Under each truck of a gantry cutter, a pinion on a planetary reducer drives along a fixed rack of module 2, 20° and 20 mm face, with 1,330 N of thrust in running and 3,230 N in a stall. Measured down from the reducer's mounting face, the 20 mm shaft begins at a 30 mm shoulder 12 mm down and ends at 48 mm, with a 6 mm key 30 mm long standing 2.5 mm proud and an M6 thread in its end; the rack's middle is 53 mm down and its pitch line 25 mm from the shaft's axis. Rail joints fill the space from 64 mm down, and the pinion must pass a rail head 30.5 mm from its axis when the truck is lowered; it works in scale dust with weekly grease, and 400 are needed a year.

The rack's middle lies 5 mm beyond the shaft's end, so the teeth have to hang from a hub. A 40 mm hub grips the shaft above, and the toothed rim reaches down to 63 mm, 1 mm clear of the rail joints. A recess 27 mm across hides the end screw and its washer inside the rim. Its floor lies 0.5 mm past the shaft's end, so the washer clamps the hub and not the shaft.

Module 2 on a 25 mm pitch radius gives 25 teeth. Their tips reach 27 mm and pass the rail's head by 3.5 mm. In a stall a tooth root sees 3,230 / (20 × 2 × 0.34) = 238 MPa, where 0.34 is the form factor for 25 teeth. The key bears 3,230 × 25 / 10 / (30 × 2.5) = 108 MPa.

C45 stands both, and its teeth can be induction hardened against scale dust. Bore and rim are turned in one chucking, so the hobbed teeth run true. An M6 set screw opposite the keyway takes up play on the shaft.

The part in FreeCAD (millimetres):

```python
"""Long pinion."""

import math
import FreeCAD as App
import Part
from FreeCAD import Vector

UP = Vector(0, 0, 1)
DOWN = Vector(0, 0, -1)
LEFT = Vector(-1, 0, 0)
LEAD_IN, NOSE_R = 0.5, 0.8
MODULE, PINION_TEETH, BACKLASH = 2, 25, 0.08
RACK_FACE = 20
HUB_D, HUB_TOP, HUB_SCREW_Z, HUB_RECESS, KEYWAY_DEPTH = 40, -12, -28, 27, 2.8
OUTPUT_D = 20
OUTPUT_LENGTH = 48
KEY = 6
HUB_FLOOR = -OUTPUT_LENGTH - 0.5
LONG_RACK_Z = 65
DRIVE_Z = 118


def bore(d, start, way, depth):
    """A seat with a lead-in at its mouth."""
    seat = Part.makeCylinder(d / 2, depth, start, way)
    return seat.fuse(Part.makeCone(d / 2 + LEAD_IN, d / 2 - LEAD_IN, 2 * LEAD_IN, start, way))


def gear_outline(module, teeth):
    """Involute teeth, the first one pointing along X."""
    pitch, pressure = module * teeth / 2, math.radians(20)
    base, root, tip = pitch * math.cos(pressure), pitch - 1.25 * module, pitch + module
    radii = [base + (tip - base) * (k / 5) ** 1.5 for k in range(6)]

    def half_angle(r):
        roll = math.acos(min(base / r, 1))
        return (math.pi * module / 2 - BACKLASH) / (2 * pitch) + math.tan(pressure) - pressure - math.tan(roll) + roll

    def polar(r, angle):
        return Vector(r * math.cos(angle), r * math.sin(angle), 0)

    def flank(s):
        curve = Part.BSplineCurve()
        curve.interpolate([polar(r, s * half_angle(r)) for r in radii])
        return curve.toShape()

    step, foot = 2 * math.pi / teeth, half_angle(base)
    tooth = [
        Part.LineSegment(polar(root, -foot), polar(base, -foot)).toShape(),
        flank(-1),
        Part.Arc(*[polar(tip, s * half_angle(tip)) for s in (-1, 0, 1)]).toShape(),
        flank(1),
        Part.LineSegment(polar(base, foot), polar(root, foot)).toShape(),
        Part.Arc(*[polar(root, a) for a in (foot, step / 2, step - foot)]).toShape(),
    ]
    return Part.Face(Part.Wire([edge.rotated(Vector(), UP, 360 * k / teeth) for k in range(teeth) for edge in tooth]))


drop = DRIVE_Z - LONG_RACK_Z

bottom, top, r = -drop - RACK_FACE / 2, -drop + RACK_FACE / 2, HUB_D / 2

gear = gear_outline(MODULE, PINION_TEETH).translated(Vector(0, 0, bottom)).extrude(UP * RACK_FACE)

hub = Part.makeCylinder(r, HUB_TOP - bottom, Vector(0, 0, bottom))
hub = hub.makeChamfer(1, [e for e in hub.Edges if e.BoundBox.ZMin > HUB_TOP - 0.01])

pinion = gear.fuse(hub).removeSplitter()
hub_foot = [
    e for e in pinion.Edges
    if isinstance(e.Curve, Part.Circle)
    and abs(e.Curve.Radius - r) < 0.001
    and abs(e.Curve.Center.z - top) < 0.001
]
pinion = pinion.makeFillet(NOSE_R, hub_foot)

for tool in (
    bore(OUTPUT_D, Vector(0, 0, HUB_TOP), DOWN, drop),
    Part.makeCylinder(HUB_RECESS / 2, HUB_FLOOR - bottom, Vector(0, 0, bottom)),
    Part.makeBox(OUTPUT_D / 2 + KEYWAY_DEPTH, KEY, HUB_TOP - bottom, Vector(0, -KEY / 2, bottom)),
    Part.makeCylinder(6 / 2, r + 1, Vector(0, 0, HUB_SCREW_Z), LEFT),
):
    pinion = pinion.cut(tool)

result = pinion.removeSplitter()
Part.show(result)
```
